On a folding toy quadcopter, this piece closes a rotor arm from below, hides its wires and stops its swing. Heights are from the floor, x from the fold axis toward the rotor axis at x = 16. The upper half meets it at 17.8 mm: root radius 5, arm 6.8 wide, pod radius 4.3. It offers a slot 3.35 x 1.75 x 1.75 deep at (8, -1.4), and a nub on the pod's far end, 4.65 mm from the rotor axis, with its top at 18.7. From it a detent's tongue, up to 4 mm wide, hangs through the cover's root at 225° about the fold axis, down to 13.05; a sleeve of 2.9 mm radius round the pivot, open toward the tongue, ends at 15.9. The root turns on a 4.5 mm post above a lug at 14.0, whose groove (radius 3.1 to 4.9, floor 12.9) runs 166° from 10° off the arm. The motor's 6 mm can ends at 9.8, and two 0.5 mm leads come out beneath it. A rubber foot with a 1.55 mm stem, 2 mm long, starts at 3.5. Expect 12.5 N upward at the foot and 20 N sideways at the pod. 800,000 a year; the tool has no slides.

The cover has to snap on by hand and then take knocks, which suits injection-moulded ABS. A loop drops over the nub. Its legs are 0.92 mm thick and stand free for 4.5 mm up to the nub, so the 0.3 mm snap strains them about 1.5 x 0.92 x 0.3 / 4.5² = 2 %, once. An oblong key, 3.2 x 1.6 mm, keeps the halves from sliding or turning on each other.

A dog under the root, 60° long and 2 mm high, leaves 166 - 60 = 106° of swing. The sideways load is 320 N mm, or 80 N at the dog's 4 mm radius. A dog 1 mm high would have an end face of only about 1.4 mm² and bear 80 / 1.4 = 57 MPa, and ABS yields at about 45: it would be crushed. At 2 mm the face is about 2.9 mm² and bears 80 / 2.9 = 28 MPa, which still needs a test. This dog is too high for a groove with its floor at 12.9, so the lug's designer is asked to sink the dog's groove by 1 mm, to 11.9, and to make the lug 1 mm thicker below to keep its floor.

The pod ends in a bullet-shaped cup. Ledges at 9.5 mm back up the motor with 0.3 mm to spare for a long can. A duct on the inner side, 4 mm wide outside, takes the leads up into the arm. The foot's socket is blind, 2 mm deep and 1.4 mm across, so rubber grips it.

The model, in CadQuery:

```python
"""Arm cover."""

import math
import cadquery as cq

ARM_L = 16                  # fold axis to its rotor axis
WALL = 1.0
THIN = 0.95                 # duct's wall, and floor over the foot's socket
DRAFT = 0.7
SLOPE = math.tan(math.radians(DRAFT))
PLAY = 0.1                  # a side, in running fits
LEAD_IN = 0.3
FILLET = 0.3                # edges of the dog's tip
BELLY_Z = 11.9
LUG_Z = 14
THRUST_R = 3.1
POST_D = 4.5
DOG_AT, DOG_ARC = 10, 60                        # under the root; it runs in a groove of the lug, degrees
GROOVE_R, GROOVE_Z = 4.9, BELLY_Z               # the floor asked of the lug's designer, 1 mm under the brief's 12.9
DETENT_AT = 225
ARM_W, ARM_ROUND = 6.8, 2.3
ARM_BOTTOM = 14.8
ARM_SEAM = 17.8
ROOT_R = 5.0
ROOT_WALL = 1.1
ROOT_BOTTOM = LUG_Z
SLEEVE_ARC = 270
ROOT_HUB_R = 3.3                                # what the tongue leaves of the root's floor
KEY_AT, KEY_D, KEY_RUN, KEY_H = (8, -1.4), 1.6, 1.6, 1.6        # oblong key between the halves
SPINE_X, SPINE_Y = (2.9, 8), (-1.2, -0.1)     # rib from the root into each half of the arm
POD_R = 4.3
POD_TOP = 25.8
CUP_Z, CUP_R, CUP_B, CUP_TIP = 11, 4.2, 8, 3.5  # the cup ends in half an ellipse
DUCT_X, DUCT_W, DUCT_Z, DUCT_ROUND = 10.5, 4, 6.7, 1.2
LOOP_ANGLE, LOOP_R, LOOP_Z, LOOP_TOP = 68, 5.5, 18.8, 19.9
LOOP_ROOT, LOOP_FOOT, LEG_T = 14.2, 12.8, 0.92  # the legs stand free of the cup down to their root, so that they can spring
EYE_ANGLE = 34
BARB = 0.3
NOTCH_ANGLE = 2
STEM_D = 1.55
STEM_L = 2
STEM_SQUEEZE = 0.15
CAN_D = 6
CAN_L = 15
MOTOR_Z = POD_TOP - WALL
MOTOR_PLAY = 0.3                                # over the ledges, for a long can
POD = (ARM_L, 0, 0)


def turned(profile, start=0, arc=360):
    """A revolve about z of the closed profile (r, z), from the angle start."""
    return (
        cq.Workplane("XZ")
        .polyline(profile)
        .close()
        .revolve(arc, (0, 0, 0), (0, 1, 0))
        .rotate((0, 0, 0), (0, 0, 1), start)
    )


def post(d, root, tip):
    """A round post or core pin, d across at its tip, with draft toward its root."""
    return turned([(0, root), (d / 2 + SLOPE * abs(tip - root), root), (d / 2, tip), (0, tip)])


def slab(x0, x1, y0, y1, root, tip):
    """A rib or a blade of the mould, of this plan at its root, with draft toward its tip."""
    plane = cq.Plane(
        origin=((x0 + x1) / 2, (y0 + y1) / 2, root),
        xDir=(1, 0, 0),
        normal=(0, 0, 1 if tip > root else -1),
    )
    return cq.Workplane(plane).rect(abs(x1 - x0), abs(y1 - y0)).extrude(abs(tip - root), taper=DRAFT)


def beam(half, face, edge, length=ARM_L):
    """Half of the arm's section, from its seam to the height face, run along x."""
    lean = SLOPE * abs(face - ARM_SEAM)
    section = (
        cq.Sketch()
        .polygon([(-half, ARM_SEAM), (lean - half, face), (half - lean, face), (half, ARM_SEAM), (-half, ARM_SEAM)])
        .vertices("<Y")
        .fillet(edge)
    )
    return cq.Workplane("YZ").placeSketch(section).extrude(length)


def root_drum(inset, face):
    r = ROOT_R - inset
    return turned([(0, ARM_SEAM), (r, ARM_SEAM), (r - SLOPE * abs(face - ARM_SEAM), face), (0, face)])


def key(d, root, tip):
    """The key that locates the halves of the arm, or its post; d across at its root, with draft toward its tip."""
    return (
        cq.Workplane("XY", origin=(*KEY_AT, root))
        .slot2D(KEY_RUN + d, d)
        .extrude(tip - root, taper=DRAFT)
    )


def cup(inset, floor):
    """The pod's bullet-shaped cup; with an inset, the room in it."""
    a, b = CUP_R - inset, CUP_B - inset
    down = math.degrees(math.asin((CUP_Z - floor) / b))
    tip = a * math.cos(math.radians(down))
    return (
        cq.Workplane("XZ")
        .moveTo(tip, floor)
        .ellipseArc(a, b, -down, 0, sense=1)
        .lineTo(POD_R - inset, ARM_SEAM)
        .lineTo(0, ARM_SEAM)
        .lineTo(0, floor)
        .close()
        .revolve(360, (0, 0, 0), (0, 1, 0))
    )


def duct(inset):
    """The leads rise in this rib on the pod's inner side."""
    return (
        slab(DUCT_X + inset, ARM_L - WALL, inset - DUCT_W / 2, DUCT_W / 2 - inset, ARM_SEAM - WALL, DUCT_Z + inset)
        .edges()
        .filter(lambda e: e.Center().x < ARM_L - 1.5 * WALL and e.Center().z < ARM_SEAM - 1.5 * WALL)
        .fillet(DUCT_ROUND - inset)
    )


def loop_eye():
    """The opening under the loop's bar, in the pod's frame."""
    return turned([(CUP_R - WALL, CUP_Z), (LOOP_R + WALL, CUP_Z), (LOOP_R + WALL, LOOP_Z), (CUP_R - WALL, LOOP_Z)], -EYE_ANGLE / 2, EYE_ANGLE)


def cover_room():
    """All that is hollow in the cover: root, channel, duct and cup, and the gaps for the tongue and behind the loop's legs."""
    out, floor, leg = ROOT_R + WALL, ARM_BOTTOM + WALL, (LOOP_ANGLE - EYE_ANGLE) / 2 + 2 * NOTCH_ANGLE
    room = (
        beam(ARM_W / 2 - WALL, floor, ARM_ROUND - WALL)
        .union(root_drum(ROOT_WALL, floor))
        .union(turned([(WALL, ROOT_BOTTOM), (out, ROOT_BOTTOM), (out + PLAY, ARM_SEAM), (WALL, ARM_SEAM)], DETENT_AT - 180 + SLEEVE_ARC / 2, 360 - SLEEVE_ARC))
        .cut(post(2 * ROOT_HUB_R, ROOT_BOTTOM, floor))
        .union(post(POST_D + 2 * PLAY, floor, ROOT_BOTTOM))
        .union(duct(THIN))
        .cut(slab(*SPINE_X, *SPINE_Y, ROOT_BOTTOM, ARM_SEAM))
        .union(cup(WALL, CUP_TIP + STEM_L + THIN).translate(POD))
    )
    for way in (-1, 1):     # ledges under the motor
        ledge = slab(-WALL / 2, WALL / 2, way * (CAN_D / 2 - WALL), way * POD_R, CUP_TIP, MOTOR_Z - CAN_L - MOTOR_PLAY)
        gap = turned([(WALL, LOOP_ROOT), (POD_R + PLAY / 2, LOOP_ROOT), (POD_R + PLAY / 2, ARM_SEAM), (WALL, ARM_SEAM)],
                     way * (LOOP_ANGLE + EYE_ANGLE) / 4 - leg / 2, leg)
        room = room.cut(ledge.translate(POD)).union(gap.translate(POD))
    return room


inner = POD_R + PLAY / 2
bend = WALL / 2 - PLAY / 2
loop = (
    cq.Workplane("XZ")
    .moveTo(POD_R - WALL / 2, LOOP_FOOT)
    .lineTo(CUP_R, LOOP_FOOT)
    .lineTo(inner + LEG_T, LOOP_ROOT)
    .lineTo(inner + LEG_T, ARM_SEAM)
    .lineTo(LOOP_R, LOOP_Z)
    .lineTo(LOOP_R, LOOP_TOP - WALL / 2)
    .tangentArcPoint((LOOP_R - WALL / 2, LOOP_TOP), relative=False)
    .lineTo(inner + BARB + PLAY / 2, LOOP_TOP)
    .lineTo(inner, LOOP_TOP - 2 * LEAD_IN)
    .lineTo(inner, LOOP_ROOT + bend)
    .tangentArcPoint((inner - bend, LOOP_ROOT), relative=False)
    .lineTo(POD_R - WALL / 2, LOOP_ROOT)
    .close()
    .revolve(LOOP_ANGLE, (0, 0, 0), (0, 1, 0))
    .rotate((0, 0, 0), (0, 0, 1), -LOOP_ANGLE / 2)
    .cut(loop_eye())
)

inside, outside, tip = THRUST_R + 1.5 * PLAY, GROOVE_R - 1.5 * PLAY, GROOVE_Z + PLAY
dog = (
    turned([(inside, ROOT_BOTTOM), (inside + PLAY / 2, tip), (outside - PLAY / 2, tip), (outside, ROOT_BOTTOM)], DOG_AT, DOG_ARC)
    .faces("<Z")
    .edges("%CIRCLE")
    .fillet(FILLET)
)

key_foot = ARM_BOTTOM + WALL - 2 * PLAY
key_post = key(KEY_D + 2 * LEAD_IN + 2 * SLOPE * (ARM_SEAM - key_foot), key_foot, ARM_SEAM)
key_peg = key(KEY_D, ARM_SEAM, ARM_SEAM + KEY_H).faces(">Z").chamfer(LEAD_IN)

cover = (
    root_drum(0, ROOT_BOTTOM)
    .union(beam(ARM_W / 2, ARM_BOTTOM, ARM_ROUND))
    .union(duct(0))
    .union(cup(0, CUP_TIP).translate(POD))
    .cut(cover_room())
    .union(loop.translate(POD))
    .cut(post(STEM_D - STEM_SQUEEZE, CUP_TIP, CUP_TIP + STEM_L).translate(POD))     # the foot's socket
    .union(dog)
    .union(key_post)
    .union(key_peg)
)

result = cover
```
